- Closes an oil-filled spur gear train on the side of a robot's tilting wrist frame.
- Datum: the frame's flat face, z outward from it, origin on the first shaft, x toward the tool.
- The face is an oval land, x from −98 to 161 mm and 172 mm high.
- Gears up to 60 mm across turn at x = 0, 55 and 110. The highest point inside is a pin end at z = 33.5, at x = 55.
- Bearing flanges lie under the gears: 84 mm across at x = 0 and 70 mm at x = 110, with screw heads up to z = 13.
- The oil must be filled and drained without taking the cover off, and must not leak in any attitude.
- Nothing may stick out that could catch a hose.
- 300 a year, in oil mist.

Since the frame's land is oval, the cover follows it 3 mm inside the edge, 42 mm high, with a 14 mm round along its top so that hoses slide off.

It is sand cast in A356 and milled on its one joint face, which is sealed with flange sealant. The room inside is 36 mm deep, which leaves 2.5 mm over the pin end and a 6 mm roof. It follows the gears and bearing flanges closely, so a broad solid rim remains for the screws. Walls square to the joint face would tear the sand as the pattern is lifted, so the outer wall and the room's walls have at least 2° of draft, narrowing from the joint face toward the roof. It takes about 1 mm off the outside, up to the round, and about 1.3 mm off each side of the room, which still clears the front bearing flange by 2.6 mm.

Eight M6 screws hold it. Their heads sit in counterbores 12 mm deep, below the surface. The front pair of holes differs from the rest: at x = 139 the counterbores would leave only 0.7 mm of metal to the oil room, so tapering bosses surround them there.

Two M10 × 1 plugs enter from opposite edges, one as filler and one as drain. They sit about 1 mm below the sloping wall, so that no hose catches on them.

The part in FreeCAD (millimetres):

```python
"""Gear cover."""

import math

import FreeCAD as App
import Part
from FreeCAD import Vector

COVER_H = 42
TRAIN_X = 110
OVAL = [(-95, 0), (-70, 58), (0, 83), (75, 70), (140, 52), (158, 0)]
COVER_BOLTS = [(x, s * z) for s in (1, -1) for x, z in ((-70, 39), (-3, 69), (71, 57), (139, 36))]
GRIP = 30
CLEAR = 6.6
SINK = 11


def outline(points, z):
    """A wire through (x, y) corners at height z; a third number rounds that corner."""
    bends = []
    for before, p, after in zip(points[-1:] + points[:-1], points, points[1:] + points[:1]):
        corner = Vector(p[0], p[1], z)
        if len(p) > 2:
            radius = p[2]
            a = (Vector(before[0], before[1], z) - corner).normalize()
            b = (Vector(after[0], after[1], z) - corner).normalize()
            half = a.getAngle(b) / 2
            reach = radius / math.tan(half)
            middle = corner + (a + b).normalize() * (radius / math.sin(half) - radius)
            bends.append((corner + a * reach, middle, corner + b * reach))
        else:
            bends.append((corner, None, corner))
    edges = []
    for (start, middle, end), following in zip(bends, bends[1:] + bends[:1]):
        if middle is not None:
            edges.append(Part.Arc(start, middle, end).toShape())
        edges.append(Part.LineSegment(end, following[0]).toShape())
    return Part.Wire(edges)


def point(d):
    return d / 2 * math.tan(math.radians(20))


def oval(z, shrink=0):
    """Its spline has the same parameters at any shrink, so that two ovals loft cleanly."""
    points = OVAL + [(x, -y) for x, y in OVAL[-2:0:-1]]
    middle = (OVAL[0][0] + OVAL[-1][0]) / 2
    steps = [math.dist(a, b) for a, b in zip(points, points[1:] + points[:1])]
    curve = Part.BSplineCurve()
    curve.interpolate(
        Points=[Vector(x - shrink * (x - middle) / (OVAL[-1][0] - middle), y * (1 - shrink / OVAL[2][1]), z)
                for x, y in points],
        PeriodicFlag=True,
        Parameters=[float(sum(steps[:k])) for k in range(len(points) + 1)],
    )
    return Part.Wire([curve.toShape()])


# filler and drain of the train's oil, just below the sloping wall
COVER_PLUGS = [(Vector(14, 80, 20), Vector(0, 1, 0)), (Vector(14, -80, 20), Vector(0, -1, 0))]


def cover_body():
    body = Part.makeLoft([oval(-2), oval(COVER_H, 1.8)], True, False)  # at least 2 degrees of draft
    return body.makeFillet(14, [e for e in body.Edges if e.BoundBox.ZMin > COVER_H - 1])


def cover_room():
    room = Part.makeLoft(
        [outline([(less - 56, less - 56, 50 - less), (50, less - 50), (TRAIN_X + 38 - less, less - 36, 35 - less),
                  (TRAIN_X + 38 - less, 36 - less, 35 - less), (50, 50 - less), (less - 56, 56 - less, 50 - less)], z)
         for z, less in ((-2, 0), (COVER_H - 6, 1.4))], True, False)  # the same draft
    for x, y in (p for p in COVER_BOLTS if p[0] > TRAIN_X):  # bosses thicken the wall between the front counterbores and the oil
        room = room.cut(Part.makeCone(7.5, 11, COVER_H - 4, Vector(x, y, -2)))
    return room


def tapped(shape, origin, normal, d, depth, pitch, above):
    """Cut a blind tapped hole; normal looks out of the hole."""
    core, deep = d - pitch, depth + 2 * pitch
    shape = shape.cut(Part.makeCylinder(d / 2, depth + above, origin + normal * above, normal * -1))
    shape = shape.cut(Part.makeCylinder(core / 2, deep, origin, normal * -1))
    return shape.cut(Part.makeCone(core / 2, 0, point(core), origin - normal * deep, normal * -1))


cover = cover_body().cut(cover_room())

# the machined joint face
cover = cover.cut(Part.makeBox(264, 176, 3, Vector(32 - 264 / 2, -176 / 2, -3)))

# counterbored clearance holes
for x, y in COVER_BOLTS:
    cover = cover.cut(Part.makeCylinder(SINK / 2, COVER_H - GRIP, Vector(x, y, GRIP)))
    cover = cover.cut(Part.makeCylinder(CLEAR / 2, GRIP, Vector(x, y, 0)))

for origin, normal in COVER_PLUGS:
    cover = tapped(cover, origin, normal, 10, 10, pitch=1, above=2)
    cover = cover.cut(Part.makeCylinder(8 / 2, 34, origin, normal * -1))

result = cover
Part.show(result)
```
